This valve body of a suction pool cleaner takes in 5 m³/h, even when the floor blocks its mouth, and holds a loose 30° wedge, 41 mm wide (42 over the stubs at its apex) and 77 long, that swings between 26° and 72° below level and shuts two outlets in turn. With x forward and z up from the floor under the cleaner's disc, the wedge's apex is at (-58.6, 114.6), its pads are 31 mm wide and end 44.5 from the apex, and an outlet saddle is bonded on faces 7 mm off the apex axis. It also carries the turning disc (bore 97, hub from z = 19.5 to 24.5), a hand-stretched ring under it (bore 93.6, 2.6 thick, from z = 16.5), a baffle that plugs the disc's axle from below and keeps the wedge from dropping out (at z = 25 it is 87.4 round about x = -2, with a tongue 45.4 wide to the front) and a ballast cup with a 92 g slug at x = -126, takes 30 N downward at x = -160, and is needed 20,000 times a year for chlorinated water and sun.

The seats matter most: a seam across them would leak. The head is injection moulded in ASA, which stands sun and takes cement. Its halves part sideways, and one core, drawn downward at 71°, forms both seats and the notch. A slide from above forms the ports. They are 25 and 26 mm wide and end 42 mm from the apex, so the pads overlap them by at least 2 mm.

Two side windows, 34 x 17 mm, feed the chamber if the floor blocks its mouth. The disc runs on a 96 mm axle under a flange. Below it a groove 2.8 mm high, behind a 1.2 mm lip, takes the stretched ring.

The ballast hangs from a strap 30 mm wide and 4 thick, with a rib 11 mm deep below it. The rib stops at the cup. Behind that the strap slopes at up to about 45° and is only 2.8 mm thick across. Without the cup's help it would see 30 N x 28 mm / 33 mm³ = 25 MPa there; ASA yields at about 45.

The part in CadQuery (millimetres):

```python
"""Head. The valve body: both seats and the notch between them come off one core."""

import math
import cadquery as cq

LEAN, AXIS_X = 45, 56
WALL, PLAY, DRAFT = 3, 0.25, 1
FLANGE_R, FLANGE_Z, FLANGE_RIM, FLANGE_CROWN = 55, 25, 2.4, 4.4
CHEEK_Y, CHEEK_ROUND = 25, 6
NOSE_Z, NOSE_X, NOSE_ROUND, BROW_ROUND = 91, 22, 10, 14
UPPER_SEAT, LOWER_SEAT, SLANT, FRONT_SLOPE = 26, 72, 71, 70  # degrees below level; the core leaves, and hammer and baffle go in, at SLANT
PIVOT_AT, NOTCH_R = 162, 4  # the hammer's apex
CHAMBER_Y, SIDE_DRAFT, CORE_DRAFT = 21.3, 0.6, 0.55
PORT_L, LOWER_PORT_Y, UPPER_PORT_Y, BRIDGE = 42, 13, 12.5, 3.2  # the ports end PORT_L from the apex
WINDOW_X, WINDOW_W, WINDOW_Z, WINDOW_H, WINDOW_ROUND = 9, 34, 30, 17, 9
DIMPLE_X, DIMPLE_HEIGHTS, DIMPLE_D = 18, (60, 75), 3
FINS = [(57.5, -91, 19), (46.5, -72, 17), (36.5, -59, 15)]  # height, tip, half width
FIN_T, FIN_ROOT_X = 3.2, -34
AXLE_R, AXLE_Z, AXLE_BORE_R, AXLE_BORE_X, AXLE_GAP_Y = 48, 14.5, 44, -2, 23  # the disc's axle under the flange
LIP, LIP_Z, GROOVE_H = 1.2, 16.5, 2.8  # the groove in it that takes the foot pad
TAIL_LINE = [(-44, 62), (-62, 62), (-75, 63), (-87, 68.5), (-101, 79.5), (-113, 83), (-125, 77), (-139, 64.5), (-150, 57.6), (-157, 56)]  # the strap's underside
TAIL_Y, TAIL_RISE, TAIL_RIB_T, TAIL_RIB_H = 15.1, 4, 4.4, 11
PADDLE_X, PADDLE_R, PADDLE_Z, PADDLE_H, KEEL_DROP = -160, 18, 55.4, 5.2, 6
CUP_X = -126
TAIL_SLUG_D = 25


def tan(degrees):
    return math.tan(math.radians(degrees))


def polar(length, degrees):
    return cq.Vector(length * math.cos(math.radians(degrees)), length * math.sin(math.radians(degrees)), 0)


def down(degrees):
    """The way forward, tipped so far below level."""
    return cq.Vector(math.cos(math.radians(degrees)), 0, -math.sin(math.radians(degrees)))


PIVOT = cq.Vector(AXIS_X, 0, 0) - down(LEAN) * PIVOT_AT
APEX = cq.Vector(PIVOT.x, PIVOT.z, 0)
DRAW = cq.Plane(PIVOT, down(SLANT - 90), down(SLANT) * -1)  # z runs up the line of the chamber's core
LOWER_WALL = cq.Plane(PIVOT, down(LOWER_SEAT), down(LOWER_SEAT + 90))  # x runs down the seat, z out through it
UPPER_WALL = cq.Plane(PIVOT, down(UPPER_SEAT), down(UPPER_SEAT - 90))
PORT_TOP = NOTCH_R + 2 * WALL
CUP_BORE_R = TAIL_SLUG_D / 2 + 0.15


def turned(points):
    """A solid of revolution about z, from its half section (radius, height)."""
    return cq.Workplane("XZ").polyline(points).close().revolve(360, (0, 0, 0), (0, 1, 0))


def block(*rows):
    """A drafted block through rectangles (z, x0, x1, y0, y1)."""
    return cq.Solid.makeLoft([cq.Wire.makePolygon([cq.Vector(x0, y0, z), cq.Vector(x1, y0, z), cq.Vector(x1, y1, z), cq.Vector(x0, y1, z)], close=True) for z, x0, x1, y0, y1 in rows], True)


def slab(x0, x1, z, thick, half_width, draft=DRAFT):
    """A level plate that thins toward both sides of y = 0."""
    edge = thick / 2 - half_width * tan(draft)
    rim = [(-half_width, -edge), (0, -thick / 2), (half_width, -edge), (half_width, edge), (0, thick / 2), (-half_width, edge)]
    return cq.Workplane("YZ", origin=(x0, 0, z)).polyline(rim).close().extrude(x1 - x0)


def case_profile(offset, bottom):
    """The hammer chamber from the side, offset outward from its seats."""
    r, top = NOTCH_R + offset, NOSE_Z - WALL + offset
    rear, brow = APEX + polar(r, 270 - LOWER_SEAT), APEX + polar(r, 90 - UPPER_SEAT)
    nose_x = NOSE_X - (WALL - offset) * tan(FRONT_SLOPE / 2)
    kink = (brow.x + (brow.y - top) / tan(UPPER_SEAT), top)
    profile = (
        cq.Sketch()
        .arc(brow, APEX + polar(r, 180 - (UPPER_SEAT + LOWER_SEAT) / 2), rear)
        .segment((rear.x + (rear.y - bottom) / tan(LOWER_SEAT), bottom))
        .segment((nose_x + (top - bottom) / tan(FRONT_SLOPE), bottom))
        .segment((nose_x, top))
        .segment(kink)
        .close()
        .assemble()
        .vertices(cq.selectors.NearestToPointSelector((nose_x, top, 0)))
        .fillet(NOSE_ROUND - WALL + offset)
        .reset()
    )
    if offset == WALL:
        profile = profile.vertices(cq.selectors.NearestToPointSelector((*kink, 0))).fillet(BROW_ROUND).reset()
    return profile


def between_cheeks():
    """It widens toward the mouth, the way that the chamber's core leaves."""
    mouth_y, top = CHAMBER_Y + PIVOT_AT * tan(CORE_DRAFT), NOTCH_R + 1
    return block((top - PIVOT_AT, -PIVOT_AT, PIVOT_AT, -mouth_y, mouth_y), (top, -PIVOT_AT, PIVOT_AT, -CHAMBER_Y, CHAMBER_Y)).moved(DRAW.location)


def chamber():
    """The room in which the hammer swings."""
    return (
        cq.Workplane("XZ")
        .placeSketch(case_profile(0, FLANGE_Z - 3))
        .extrude(CHEEK_Y, taper=SIDE_DRAFT)
        .intersect(cq.Workplane(obj=between_cheeks()))
        .faces("<Y")
        .edges()
        .filter(lambda e: e.Center().z > FLANGE_Z)
        .fillet(1)
        .mirror("XZ", union=True)
    )


def lower_port():
    """A slot in the lower seat, open toward the apex and beyond it, since the seat lies along the draw."""
    knee, top_y = PORT_L - LOWER_PORT_Y, LOWER_PORT_Y + (PORT_L + PORT_TOP - LOWER_PORT_Y) * tan(CORE_DRAFT)
    return (
        cq.Workplane(LOWER_WALL)
        .workplane(offset=BRIDGE)
        .moveTo(knee, LOWER_PORT_Y)
        .lineTo(-PORT_TOP, top_y)
        .lineTo(-PORT_TOP, -top_y)
        .lineTo(knee, -LOWER_PORT_Y)
        .threePointArc((PORT_L, 0), (knee, LOWER_PORT_Y))
        .close()
        .extrude(2 * WALL)
    )


def upper_port():
    """A window in the upper seat, cut along the draw."""
    end = DRAW.toLocalCoords(UPPER_WALL.toWorldCoords((PORT_L, 0, NOTCH_R)))
    start = BRIDGE + 0.4
    window = (
        cq.Sketch()
        .push([((start + end.x) / 2, 0)])
        .rect(end.x - start, 2 * UPPER_PORT_Y)
        .reset()
        .vertices(">X")
        .fillet(UPPER_PORT_Y - 0.5)
        .reset()
        .vertices("<X")
        .fillet(2)
        .reset()
    )
    return cq.Workplane(DRAW).workplane(offset=end.z - 1).placeSketch(window).extrude(PORT_TOP - end.z + 1, taper=-CORE_DRAFT)


def slant(z):
    """How far the line of draw has run forward, from the flange's underside down to z."""
    return (FLANGE_Z - z) / tan(SLANT)


def leaning(*rows):
    """A round body along the line of draw, through circles (z, radius) about the axle's bore."""
    return cq.Solid.makeLoft([cq.Wire.makeCircle(r, cq.Vector(AXLE_BORE_X + slant(z), 0, z), cq.Vector(0, 0, 1)) for z, r in rows], True)


def axle_room():
    """The inside of the axle, and the gap in its front through which the core leaves."""
    low, flare = AXLE_Z - 1, (FLANGE_Z - AXLE_Z) * tan(DRAFT)
    gap = block(*[(z, 0, AXLE_R + 1 + slant(z), -y, y) for z, y in ((low, AXLE_GAP_Y + flare), (FLANGE_Z, AXLE_GAP_Y))])
    return cq.Workplane(obj=leaning((low, AXLE_BORE_R + flare), (FLANGE_Z, AXLE_BORE_R))).union(cq.Workplane(obj=gap))


def windows():
    window = (
        cq.Sketch()
        .push([(WINDOW_X, WINDOW_Z + WINDOW_H / 2)])
        .rect(WINDOW_W, WINDOW_H)
        .reset()
        .vertices(">Y")
        .fillet(WINDOW_ROUND)
        .reset()
        .vertices("<Y")
        .fillet(1)
        .reset()
    )
    return (
        cq.Workplane("XZ")
        .workplane(offset=CHAMBER_Y - 1)
        .placeSketch(window)
        .extrude(CHEEK_Y - CHAMBER_Y + 2, taper=-3)
        .mirror("XZ", union=True)
    )


def flange():
    """The disc turns on the axle under it. The foot pad stretches over the axle's lip, which has a long lead-in and a square back."""
    groove_r, groove_top = AXLE_R - LIP, LIP_Z + GROOVE_H
    plate = turned([(0, AXLE_Z), (groove_r + 0.1, AXLE_Z), (AXLE_R, LIP_Z - 0.4), (AXLE_R, LIP_Z - 0.1), (groove_r, LIP_Z), (groove_r, groove_top - 0.1), (AXLE_R, groove_top), (AXLE_R, FLANGE_Z),
                    (FLANGE_R, FLANGE_Z + 0.4), (FLANGE_R, FLANGE_Z + FLANGE_RIM), (CHEEK_Y - 2, FLANGE_Z + FLANGE_CROWN), (0, FLANGE_Z + FLANGE_CROWN)])
    return plate.edges("%CIRCLE").edges(">>Z[-2]").fillet(1).cut(axle_room())


def case():
    """The chamber's outside, drafted away from y = 0."""
    dimples = (
        cq.Workplane("ZX", origin=(0, -CHEEK_Y, 0))
        .pushPoints([(z, DIMPLE_X) for z in DIMPLE_HEIGHTS])
        .circle(DIMPLE_D / 2)
        .extrude(0.8, taper=10)
    )
    return (
        cq.Workplane("XZ")
        .placeSketch(case_profile(WALL, FLANGE_Z + 1))
        .extrude(CHEEK_Y, taper=SIDE_DRAFT)
        .faces("<Y")
        .edges()
        .filter(lambda e: e.Center().z > FLANGE_Z + 2)
        .fillet(CHEEK_ROUND)
        .cut(dimples)
        .mirror("XZ", union=True)
    )


def tail_band(low, high, half_width):
    """The tail's line, thickened between two heights above it; it thins toward both sides of y = 0."""
    def outline(y):
        thin = abs(y) * tan(DRAFT)
        under, over = [cq.Edge.makeSpline([cq.Vector(x, y, z + rise) for x, z in TAIL_LINE]) for rise in (low + thin, high - thin)]
        return cq.Wire.assembleEdges([under, cq.Edge.makeLine(under.endPoint(), over.endPoint()), over, cq.Edge.makeLine(over.startPoint(), under.startPoint())])
    return cq.Workplane(obj=cq.Solid.makeLoft([outline(y) for y in (-half_width, 0, half_width)], True))


def tail():
    """Trails a paddle behind the head. Its rib ends in a notch of the ballast cup."""
    paddle = (
        turned([(0, 0), (1, 0), (PADDLE_R, 0.7), (PADDLE_R, PADDLE_H - 0.7), (1, PADDLE_H), (0, PADDLE_H)])
        .edges("%CIRCLE")
        .edges(cq.selectors.RadiusNthSelector(-1))
        .fillet(1.6)
        .translate((PADDLE_X, 0, PADDLE_Z))
    )
    rib_end = CUP_X + CUP_BORE_R + PLAY
    before_cup = block(*[(z, rib_end, 0, -TAIL_Y, TAIL_Y) for z in (0, NOSE_Z)])
    rib = tail_band(-TAIL_RIB_H, TAIL_RISE / 2, TAIL_RIB_T / 2).intersect(cq.Workplane(obj=before_cup))

    # the keel under the paddle
    tip, end, top = PADDLE_X - PADDLE_R + WALL, PADDLE_X + PADDLE_R - 1, PADDLE_Z + 2
    bottom = PADDLE_Z - KEEL_DROP
    keel_r = ((end - tip) ** 2 + (top - bottom) ** 2) / (2 * (top - bottom))  # level at its front end
    half_turn = math.atan2(top - bottom, end - tip)
    keel = (
        cq.Workplane("XZ")
        .moveTo(tip, top)
        .lineTo(end, top)
        .lineTo(end, bottom)
        .threePointArc((end - keel_r * math.sin(half_turn), bottom + keel_r * (1 - math.cos(half_turn))), (tip, top))
        .close()
        .extrude(WALL / 2, both=True)
    )
    return tail_band(0, TAIL_RISE, TAIL_Y).union(rib).union(paddle).union(keel)


head = flange().union(case())
for z, tip, half in FINS:
    plan = cq.Workplane(origin=(FIN_ROOT_X, 0, z)).ellipse(FIN_ROOT_X - tip, half).extrude(FIN_T, both=True)
    head = head.union(slab(tip - 1, FIN_ROOT_X, z, FIN_T, half + 1, SIDE_DRAFT).intersect(plan))
head = head.union(tail())
for room in (chamber(), windows(), lower_port(), upper_port()):
    head = head.cut(room)

result = head
```
